This is the housing of the motor in a robot's wrist drive. The gear's rear face is the datum, and heights run away from the gear.

- Gear ring: 60 mm in diameter, held by twelve M3 screws on a 54 mm circle that reach 6.5 mm past the datum. Inside it, a thin steel cup turns with its rim, 41 to 43 mm in diameter, level with the datum.
- Shaft seal: 26 mm outside, from 0 to 4 mm.
- Ball bearing: 27 mm outside, from 5 to 9 mm.
- Stator: 60 mm outside, from 12.5 to 22.5 mm, to be bonded in. Its windings, 46 to 56 mm in diameter, start at 8 mm.
- End shield: 61.2 mm outside, from 28 to 34 mm, with three radial M3 screws.
- The unit slides through a 67 mm bore.
- It must pass on the motor's heat and be light.
- 300 a year.

Seal, bearing, gear and stator must share one axis, so their seats are turned on one piece. 6061-T6 carries heat well and keeps the wrist light.

The outside is 66 mm, which slips through the 67 mm bore and leaves 3 mm of wall round the stator. A recess 2 mm deep centres the gear ring.

The floor has two conflicting jobs. The bearing needs metal up to 9 mm, but the windings start at 8. So the bearing sits in a 35 mm boss, and a trench round it lowers the floor to 7 mm. That clears the windings by 1 mm and still gives the M3 screws 6.5 mm of thread.

On the gear side, a groove 1 mm deep, from 32 to 48 mm in diameter, keeps the cup's rim from rubbing. The floor between groove and trench is still 6 mm thick. Three countersunk radial holes take the end shield's screws.

The model, in CadQuery:

```python
"""Wrist motor case. The datum, the gear's rear face, lies at z = 42; z rises away from the gear."""

import cadquery as cq

RECESS = 2
EDGE = 0.4
BOND = 0.06
GEAR_SCREWS = 12
SEAL_W = 4
CUP_RELIEF, CUP_RELIEF_W = 1, 8  # groove in the motor case over the flexspline's rim: depth, width

shaft, ball_od, ball_w, seal_od = 20, 27, 4, 26
shield_t = 6
m = 3
bearing_top, cup_room = 14, 48
spline_od, gear_pcd, cup = 60, 54, 28
case_od, front, stator, stack, coil = 66, 7, 60, 10, 4.5
PASS = {3: 3.4}  # clearance holes

# Heights are from the seam at its output, toward its lid.
gear_top = bearing_top + cup
cup_relief = (cup_room, cup_room - 2 * CUP_RELIEF_W)
floor, head_z = gear_top + front, gear_top + SEAL_W + 1
stack_z, trench = floor + 1 + coil, (stator - 2.4, ball_od + 8)
shield_z = stack_z + stack + coil + 1
deck = shield_z + shield_t


def section(points, edge=EDGE):
    """Half section of a round piece from (diameter, z) corners; each outside square corner gets a lead-in."""
    corners, broken = [cq.Vector(d / 2, z) for d, z in points], []
    for a, b, c in zip(corners[-1:] + corners, corners, corners[1:] + corners[:1]):
        u, v = (b - a).normalized(), (c - b).normalized()
        size = min(edge, 0.3 * (b - a).Length, 0.3 * (c - b).Length)
        broken += [b - u * size, b + v * size] if size > 0.19 and u.cross(v).z > 0.99 else [b]
    return cq.Workplane("XZ").polyline([(p.x, p.y) for p in broken]).close()


def sleeve(od, bore, z0, z1):
    return cq.Workplane("XY", origin=(0, 0, z0)).circle(od / 2).circle(bore / 2).extrude(z1 - z0)


def case_section():
    """From the gear: seat of the shaft seal, a land, seat of the front bearing, stator and end shield."""
    top, land, seal = head_z + ball_w, shaft + 4, gear_top + SEAL_W
    return section([(spline_od, gear_top - RECESS), (case_od, gear_top - RECESS), (case_od, deck + 2), (stator + 1.2, deck + 2), (stator + 1.2, shield_z),
                    (stator + BOND, shield_z), (stator + BOND, stack_z), (stator - 2, stack_z), (stator - 2, top), (ball_od, top),
                    (ball_od, head_z), (land, head_z), (land, seal), (seal_od, seal), (seal_od, gear_top), (spline_od, gear_top)])


def countersink(d, m, depth, z, extra=0.0):
    """For an ISO 10642 head, on the +x side of a round face; extra sinks the head on a round face."""
    hole, mouth, r = PASS[m], 2.24 * m + 2 * extra, d / 2
    return (
        cq.Workplane("XZ", origin=(0, 0, z))
        .polyline([(r + 1, 0), (r + 1, mouth / 2 + 1), (r - (mouth - hole) / 2, hole / 2), (r - depth, hole / 2), (r - depth, 0)])
        .close()
        .revolve(360, (0, 0, 0), (1, 0, 0))
    )


part = case_section().revolve(360, (0, 0, 0), (0, 1, 0))
part = part.cut(sleeve(*trench, floor, stack_z))  # room for the windings round the bearing
part = part.cut(sleeve(*cup_relief, gear_top, gear_top + CUP_RELIEF))  # the flexspline's rim turns clear of the case

gear_holes = (
    cq.Workplane("XY", origin=(0, 0, gear_top))
    .polarArray(gear_pcd / 2, 0, 360, GEAR_SCREWS)
    .circle(m / 2)
    .extrude(front)
)
part = part.cut(gear_holes)

case_screw = countersink(case_od, 3, (case_od - stator) / 2, (shield_z + deck) / 2, 0.2)
for angle in (90, 210, 330):
    part = part.cut(case_screw.rotate((0, 0, 0), (0, 0, 1), angle))

result = part
```
